Behind a robot's elbow, a motor and three pairs of cable plugs stick out of the open casting and have to be closed in, yet stay easy to reach. The casting's flat rear face is 48 mm behind the elbow axis. Its rounded outline is 70 mm wide and runs from 71 mm below that axis to 73 above. M3 threads lie 28.5 mm to each side at 45 below, and 26 mm to each side at 55 above. The motor is 40 mm square, centred 33 mm below the axis, and stands 17 mm out of the face; plugs and wire loops need 24 mm. As the elbow turns inside its fork, nothing may pass a radius of 98 mm about the axis. The cap meets only knocks, in dry indoor air, and 400 are made a year.

The cap has to be deep in the middle for the wires and low at its corners for the swing. It is 34 mm high, with 30.7 mm inside. Its outline shrinks from 70 × 144 mm at the joint to 36 × 82 mm at the crown. A straight-sided box of that height would have its top corner at √(82² + 73²) = 110 mm, well outside the 98 mm.

A sand casting in A356 gives this double-curved shell from a simple pattern. The wall is 3.3 mm, and only the joint face, the screw seats and the holes are machined.

The lower two bosses stand beside the motor. Their radius is held to 6.5 mm, which leaves about 1.3 mm to the motor after draft. Each screw head sits in a Ø9 scallop and clamps 6 mm of metal, so four screws free the whole cap when a plug has to be reached.

The model, in build123d:

```python
"""Elbow cap. z = 0 is the joint face, 48 mm behind the elbow axis, and z runs rearward; y = 0 is level with that axis, and y points down."""

import math
from collections import namedtuple
from functools import cache
from itertools import accumulate
from build123d import *

FOREARM_LENGTH = 313
FRONT = (1, 0, 0)
FAR = (0, 1, 0)
UP = (0, 0, 1)
DOWN = (0, 0, -1)
ABOVE = (Align.CENTER, Align.CENTER, Align.MIN)
PITCH = {2: 0.4, 2.5: 0.45, 3: 0.5, 4: 0.7, 5: 0.8, 6: 1, 16: 1.5, 22: 1, 42: 1.5}
CLEARANCE = {2: 2.4, 2.5: 2.9, 3: 3.4, 4: 4.5, 5: 5.5, 10: 11}
DRILL_POINT = math.tan(math.radians(20))  # of a 140 degree drill
LEAD_IN = 0.5
STOCK = 2
Cut = namedtuple("Cut", "kind out points d depth")


def facing(point, out):
    """A place at the point, with its z along out."""
    return Plane(point, x_dir=FAR if abs(out[0]) > 0.01 else FRONT, z_dir=out).location


def shifted(points, way, distance):
    return [tuple(Vector(p) + Vector(way) * distance) for p in points]


RIM_Y = 70
ARM_WIDTH = 193
COVER_WALL = 3.3
COVER_GRIP = 6
SCALLOP_D = 9
COVER_BOSS_R = 7.3
SHOULDER_RIM = [(0, 64), (-32, 55.5), (-55.5, 32), (-64, 0), (-60, -28), (-63, -50), (-72, -68), (-86, -80), (-98, -91), (-103, -107), (-104, -135), (-102, -165),
                (-92, -186), (-73, -194), (-45, -195), (-10, -195), (20, -195), (33, -192), (38, -181), (38, -155), (37, -118), (38, -86), (43, -62), (52, -41), (61, -21), (64, 0), (55.5, 32), (32, 55.5)]
SHOULDER_CROWN = [(0, 35), (-17, 30), (-30, 17), (-36, 0), (-38, -28), (-44, -55), (-54, -76), (-67, -90), (-76, -100), (-82, -113), (-83, -135), (-82, -156),
                  (-76, -170), (-64, -176), (-42, -177), (-14, -177), (6, -177), (15, -175), (18, -167), (18, -150), (17, -116), (17, -84), (20, -56), (26, -34), (32, -15), (35, 0), (30, 17), (17, 30)]
SHOULDER_SCREWS = [(31, 52.5), (-52.5, 31), (53, -30.5), (-58.5, -50), (32.5, -105), (-99.5, -141)]
COVER_DENT, COVER_DENT_R, COVER_DENT_SLANT, COVER_TAB_AT, COVER_TAB = (-50, -203), 11, 14, (0, -193), (8, 7, 14)  # of another cover; this cap has none of them
ELBOW_ROWS = [(-50, 35, -71, 73, 3.5), (-21, 39, -73, 73.5, 3.5), (8, 42.5, -75, 73, 3.3), (37, 46, -71, 72, 2.9), (66, 49, -53, 71, 2.4), (95, 50, -28, 70, 2)]
ELBOW_CAP_HEIGHT, ELBOW_CAP_CROWN = 34, (18, -40, 42, 3)
ELBOW_CAP_SCREWS = [(-28.5, -45), (28.5, -45), (-26, 55), (26, 55)]  # across, and up from the elbow axis; from_behind turns them into the cap's x and y
ELBOW_CAP_BOSS_R = 6.5  # the motor lies between the lower two bosses


def spot_face(out, floors, d, height):
    return Cut("seat", out, shifted(floors, out, height), d, height)


def turned(profile):
    """The sketch of a turned section, (radius, z) round its outline."""
    with BuildSketch(Plane.XZ) as section:
        with BuildLine():
            Polyline(*[p for p, before in zip(profile, profile[-1:] + profile) if math.dist(p, before) > 1e-6], close=True)
        make_face()
    return section.sketch


def tap_drill_depth(d, depth):
    return depth + 3 * PITCH[d]


@cache
def cut_shape(kind, d, depth):
    """What one machined feature takes away, its mouth at the origin."""
    r = d / 2
    if kind in ("tap", "ream"):
        core, deep = (r - PITCH[d] / 2, tap_drill_depth(d, depth)) if kind == "tap" else (r - 0.1, depth + 1)
        profile = [(r, 0.01), (r, -depth), (core, -depth), (core, -deep), (0, -deep - DRILL_POINT * core)]
    elif kind == "fit":
        profile = [(r + LEAD_IN + 0.01, 0.01), (r, -LEAD_IN), (r, -depth), (0, -depth)]
    else:
        profile = [(r, 0.01), (r, -depth), (0, -depth - DRILL_POINT * r * (kind == "drill"))]
    with BuildPart() as tool:
        revolve(turned([(0, 0.01), *profile]), Axis.Z)
    return tool.part


def machine(cuts):
    """Bores, seats, holes and threads in the part that is being built."""
    add([facing(p, cut.out) * cut_shape(cut.kind, cut.d, cut.depth) for cut in cuts.values() for p in cut.points], mode=Mode.SUBTRACT)


def bosses(points, out, radius, length, mode=Mode.ADD, draft=0):
    """Round bosses that stand on the points."""
    with Locations(*[facing(p, out) for p in points]):
        if draft:
            Cone(radius, radius - length * math.tan(math.radians(draft)), length, align=ABOVE, mode=mode)
        else:
            Cylinder(radius, length, align=ABOVE, mode=mode)


def slab(x=(-500, 500), y=(-500, 500), z=(-500, 500), mode=Mode.ADD):
    """A block between the given limits."""
    with Locations((x[0], y[0], z[0])):
        Box(x[1] - x[0], y[1] - y[0], z[1] - z[0], align=Align.MIN, mode=mode)


def inset(outline, distance):
    """The points of a smooth closed outline, moved inward."""
    points = [Vector(p) for p in outline]
    sense = math.copysign(1, sum(a.cross(b).Z for a, b in zip(points, points[1:] + points[:1])))
    moved = []
    for a, p, b in zip(points[-1:] + points, points, points[1:] + points[:1]):
        along = ((p - a) / (p - a).length ** 2 + (b - p) / (b - p).length ** 2).normalized() * sense * distance
        moved.append((p.X - along.Y, p.Y + along.X))
    return moved


def blend(first, second, share):
    return [(a + (c - a) * share, b + (d - b) * share) for (a, b), (c, d) in zip(first, second)]


def sections(rings):
    """Faces for a loft: a closed spline through each ring of points, in arcs of six points that answer to each other."""
    steps = [0, *accumulate(math.dist(a, b) for a, b in zip(rings[0], rings[0][1:] + rings[0][:1]))]
    joins = [*steps[:-2:6], steps[-1]]

    def arc(curve, a, b):
        knots = [u for u in steps if a <= u <= b]
        return Edge.make_spline([curve.Value(u).Coord() for u in knots], [Vector(curve.DN(u, 1)) * (b - a) for u in (a, b)], parameters=[(u - a) / (b - a) for u in knots], scale=False)

    curves = [Edge.make_spline([Vector(p) for p in points], periodic=True, parameters=steps).geom_adaptor() for points in rings]
    return [Face(Wire([arc(curve, a, b) for a, b in zip(joins, joins[1:])])) for curve in curves]


def oval(half_width, bottom, top, fullness):
    """A section between an ellipse and a rectangle, as points (across, up)."""
    turns = [math.radians(15 * k - 75) for k in range(24)]
    reach = [(abs(math.cos(t)) ** fullness + abs(math.sin(t)) ** fullness) ** (-1 / fullness) for t in turns]
    return [(half_width * r * math.cos(t), (top + bottom) / 2 + (top - bottom) / 2 * r * math.sin(t) * (1 - 0.03 * (fullness - 2) * (r * math.cos(t)) ** 2)) for t, r in zip(turns, reach)]


def window(place, size, radius):
    with BuildSketch(Plane(place)) as opening:
        RectangleRounded(size[0], size[1], radius)
    return opening.sketch


Cover = namedtuple("Cover", "rim crown height bulge taper screws grip boss_r", defaults=[COVER_BOSS_R])


def from_behind(points):
    return [(y, -z) for y, z in points]


SHOULDER_COVER = Cover(SHOULDER_RIM, SHOULDER_CROWN, ARM_WIDTH / 2 - RIM_Y, (0.06, 0.94), 0, SHOULDER_SCREWS, COVER_GRIP)
ELBOW_CAP = Cover(from_behind(oval(*ELBOW_ROWS[0][1:])), from_behind(oval(*ELBOW_CAP_CROWN)), ELBOW_CAP_HEIGHT, (0.08, 0.96), 0, from_behind(ELBOW_CAP_SCREWS), COVER_GRIP, ELBOW_CAP_BOSS_R)


def pillow(cover, wall=0):
    """Sections from a cover's rim to its crown, beginning under the joint face."""
    knee = blend(cover.rim, cover.crown, cover.bulge[0])
    rim, knee, crown = inset(cover.rim, wall - 0.3), inset(knee, wall), inset(cover.crown, wall / 3)
    low, rings = -STOCK - bool(wall), []
    for t in (k / 6 for k in range(7)):
        outline = blend(blend(rim, knee, t), blend(knee, crown, t), t)
        rise = 2 * t * (1 - t) * cover.bulge[1] + t * t
        rings.append([(x, y, low + rise * (cover.height - wall - low + (FOREARM_LENGTH - x) * math.tan(math.radians(cover.taper)))) for x, y in outline])
    return sections(rings)


def cover_skin(cover):
    with BuildPart() as skin:
        loft(pillow(cover))
        if cover is SHOULDER_COVER:
            bosses([(*COVER_DENT, -2 * STOCK)], UP, COVER_DENT_R, 50, Mode.SUBTRACT, -COVER_DENT_SLANT)
            loft([window(Pos(*COVER_TAB_AT, z), [side - draft for side in COVER_TAB], 1.5) for z, draft in ((-STOCK, 0), (COVER_TAB[2], 0.6))])
    return skin.part


def cover_room(cover):
    with BuildPart() as room:
        loft(pillow(cover, COVER_WALL))
        bosses([(x, y, -2 * STOCK) for x, y in cover.screws], UP, cover.boss_r, 50, Mode.SUBTRACT, -2)
        if cover is SHOULDER_COVER:
            bosses([(*COVER_DENT, -2 * STOCK)], UP, COVER_DENT_R + COVER_WALL + 0.4, 50, Mode.SUBTRACT, -COVER_DENT_SLANT)
    return room.part


def cover_cuts(cover, hand=1):
    seats = [(x, hand * y, cover.grip) for x, y in cover.screws]
    return {"screw seats": spot_face(UP, seats, SCALLOP_D, 30), "screw holes": Cut("drill", DOWN, shifted(seats, DOWN, cover.grip), CLEARANCE[3], cover.grip + 0.5)}


cover = ELBOW_CAP

with BuildPart() as part:
    add(cover_skin(cover))
    add(cover_room(cover), mode=Mode.SUBTRACT)
    slab(z=(-10, 0), mode=Mode.SUBTRACT)
    machine(cover_cuts(cover))

result = part.part
```
